A swinging shutter covers a crucible of molten KOH at up to 700 °C, even while a wafer holder hangs in it. This is its upper, load-bearing plate. Datum: crucible axis and furnace top; x to the operator's left, y to the operator.
- Crucible bore 196.2 mm
- Pivot shaft 12.7 mm, at x 104, y 115; a 25.4 mm hub stands on this plate round it
- Opens 100°, counter-clockwise from above
- Must close round the holder's stem, 7.94 mm thick, on the crucible axis
- Below hangs a heat shield of 0.4 kg with its spacers, on twelve 6 mm pins at 95 mm radius, the first at 15°; their shoulders meet this plate 20.7 mm up
- Open, it must clear the 168 mm holder on the axis by 20 mm, and a wall at x 372
- The holder's spindle comes down to 30 mm
- KOH vapour; drips fall back into the melt
- 12 machines a year, one each

What drips from this plate lands in the melt, so it is nickel, ordered as low-carbon 201 for the heat. It is flat and laser-cut.

A 208 mm disc overlaps the crucible's bore by 5.9 mm. Through 100° its centre moves 2 × 155 × sin 50° = 238 mm, which leaves 238 − 104 − 84 = 50 mm to the holder. The wall stays 33 mm away.

An arm 40 mm wide runs to the pivot, where a 13 mm hole passes the shaft. The whole shutter weighs about 13 N and hangs from the hub. At the hub's edge, 3.04 mm plate sees 13 × 142 / (40 × 3.04² / 6) = 30 MPa, modest for soft nickel.

The slot is an arc about the pivot, because that is the stem's path as the shutter closes. It is open at the rim and 11 mm wide, so the stem has 1.5 mm on each side. It passes midway between two of the twelve 6.2 mm pin holes.

The part in FreeCAD (millimetres):

```python
"""Shutter plate. The origin is on the crucible's axis, at the plate's underside, 20.7 mm above the furnace top."""

import math
import FreeCAD as App
import Part
from FreeCAD import Vector

PLATE = 3.04
UP = Vector(0, 0, 1)
AXIS_X = -46
AXIS_Y = -15
PIVOT_X = 58
PIVOT_Y = 100
PIVOT_AT = Vector(PIVOT_X - AXIS_X, PIVOT_Y - AXIS_Y, 0)
SHUTTER_D = 208
SHUTTER_ARM = 40
STEM_SLOT_W, STEM_SLOT = 11, (11, -56)  # start and sweep about the pivot; it runs out at the far rim, so that the shutter closes round the holder's stem
SPACER_N = 12
SPACER_R = 95
SPACER_PIN = 6
SHAFT_D = 12.7


def polar(r, angle, about=Vector(0, 0, 0)):
    a = math.radians(angle)
    return about + Vector(r * math.cos(a), r * math.sin(a), 0)


def drill(places, d, depth):
    return [Part.makeCylinder(d / 2, depth, p) for p in places]


def prism(edges, height):
    return Part.Face(Part.Wire(edges)).extrude(UP * height)


SPACERS = [polar(SPACER_R, (k + 0.5) * 360 / SPACER_N) for k in range(SPACER_N)]


def shutter_arm(t):
    angle = math.degrees(math.atan2(PIVOT_AT.y, PIVOT_AT.x))
    r = SHUTTER_ARM / 2
    a = polar(r, angle - 90)
    b = polar(r, angle - 90, PIVOT_AT)
    tip = polar(r, angle, PIVOT_AT)
    c = polar(r, angle + 90, PIVOT_AT)
    d = polar(r, angle + 90)
    return prism([
        Part.LineSegment(a, b).toShape(),
        Part.Arc(b, tip, c).toShape(),
        Part.LineSegment(c, d).toShape(),
        Part.LineSegment(d, a).toShape(),
    ], t)


def stem_slot(t):
    bearing = math.degrees(math.atan2(-PIVOT_AT.y, -PIVOT_AT.x))
    start = bearing + STEM_SLOT[0]
    end = start + STEM_SLOT[1]
    middle = (start + end) / 2
    r = PIVOT_AT.Length
    w = STEM_SLOT_W / 2
    outer = [polar(r + w, a, PIVOT_AT) for a in (end, middle, start)]
    inner = [polar(r - w, a, PIVOT_AT) for a in (start, middle, end)]
    start_cap = polar(w, start + 90, polar(r, start, PIVOT_AT))
    end_cap = polar(w, end - 90, polar(r, end, PIVOT_AT))
    return prism([
        Part.Arc(*outer).toShape(),
        Part.Arc(outer[2], start_cap, inner[0]).toShape(),
        Part.Arc(*inner).toShape(),
        Part.Arc(inner[2], end_cap, outer[0]).toShape(),
    ], t)


def shutter_holes(t):
    holes = drill(SPACERS, SPACER_PIN + 0.2, t)
    holes.append(stem_slot(t))  # passes the holder's stem, or a 4.8 mm thermocouple dipped in the melt by hand
    return holes


plate = Part.makeCylinder(SHUTTER_D / 2, PLATE)
plate = plate.fuse(shutter_arm(PLATE)).removeSplitter()
plate = plate.cut(shutter_holes(PLATE) + drill([PIVOT_AT], SHAFT_D + 0.3, PLATE))

result = plate
Part.show(result)
```
